All outside connections of the carriage go on one removable plate. Seen from outside, measure from its middle, x to the right.

The cover's opening is 172 x 106, with M4 nuts at ±92, ±59. The plate carries:
- an IEC C14 inlet with filter, body 27 x 47, screws 40 apart, 45 deep plus wiring;
- an 8 mm mains cord's clip, on M4;
- a 60 mm fan, 25 deep, holes 50 apart, with a filter 67 square outside;
- two 16 mm round sockets and one of 20 mm;
- a 12 mm toggle switch;
- an M4 earth stud.

Inside, a motor stands 49 behind the plate, from x -52 to 6 and up to y 11. Mains voltage is present, so the plate must earth reliably. It is wired on the bench. 300 a year.

The motor behind decides the layout. The inlet needs 45 and its wiring, so it cannot stand before the motor's 49. It goes to the right, at x 60. The fan is only 25 deep and may sit in front, at (-50, 18). The three sockets line up below at y -35 and -36, with the toggle and the earth stud between fan and inlet. The cord's clip is just under the inlet, so a tug on the cord does not reach the plug.

The plate is 198 x 132, a lap of 13 round the opening. I cut it by laser from 1.5 mm galvanised steel. Unpainted, it gives the earth stud bare metal.

The fan draws through seven slots, 5 wide and 28 to 56 long, which follow its round bore. They open about 1,520 mm², roughly 60% of it, but keep fingers and large chips out. Stud and clip nut are pressed in, so neither turns when tightened.

The part in CadQuery (millimetres):

```python
"""Connector plate."""

import math
import cadquery as cq

CLEAR = {2: 2.4, 3: 3.4, 4: 4.5, 5: 5.5, 6: 6.6, 8: 9}
CLINCH_HOLE = {3: 4.2, 4: 5.4}


def corners(x, y):
    return [(-x, -y), (x, -y), (x, y), (-x, y)]


SHEET = 1.5
CONNECTOR_PLATE = (198, 132)
CONNECTOR_SCREWS = corners(92, 59)
INLET_AT, INLET_CUT, INLET_SCREWS = (60, -5), (27.5, 47.5), (-20, 20)  # IEC 60320 C14
FAN_AT = (-50, 18)
FAN_PITCH = 50
ARC_SOCKET_AT, START_SOCKET_AT, BOOM_SOCKET_AT = (18, -36), (-12, -36), (-56, -35)  # GX16, GX16, GX20
RELEASE_AT, EARTH_AT = (10, 30), (10, -3)
CORD_CLIP_AT = (52, -42)


def fan_slots():
    slots = cq.Workplane("XY")
    for y in range(-24, 25, 8):
        slots = slots.pushPoints([(0, y)]).slot2D(2 * round(math.sqrt(28**2 - y**2)), 5)
    return slots.extrude(SHEET)


air_inlet = fan_slots().translate((*FAN_AT, 0))
inlet = cq.Workplane("XY").center(*INLET_AT).rect(*INLET_CUT).extrude(SHEET).edges("|Z").fillet(1)

plate = (
    cq.Workplane("XY")
    .rect(*CONNECTOR_PLATE)
    .extrude(SHEET)
    .edges("|Z")
    .fillet(4)
    .cut(inlet)
    .cut(air_inlet)
    .faces(">Z")
    .workplane(origin=(0, 0, SHEET))
    .pushPoints(CONNECTOR_SCREWS)
    .hole(CLEAR[4])
    .pushPoints([(INLET_AT[0] + x, INLET_AT[1]) for x in INLET_SCREWS])
    .hole(CLEAR[3])
    .pushPoints([(FAN_AT[0] + x, FAN_AT[1] + y) for x, y in corners(FAN_PITCH / 2, FAN_PITCH / 2)])
    .hole(CLEAR[4])
)
for at, d in ((ARC_SOCKET_AT, 16.2), (START_SOCKET_AT, 16.2), (BOOM_SOCKET_AT, 20.2), (RELEASE_AT, 12.2), (EARTH_AT, 4), (CORD_CLIP_AT, CLINCH_HOLE[4])):
    plate = plate.pushPoints([at]).hole(d)

result = plate
```
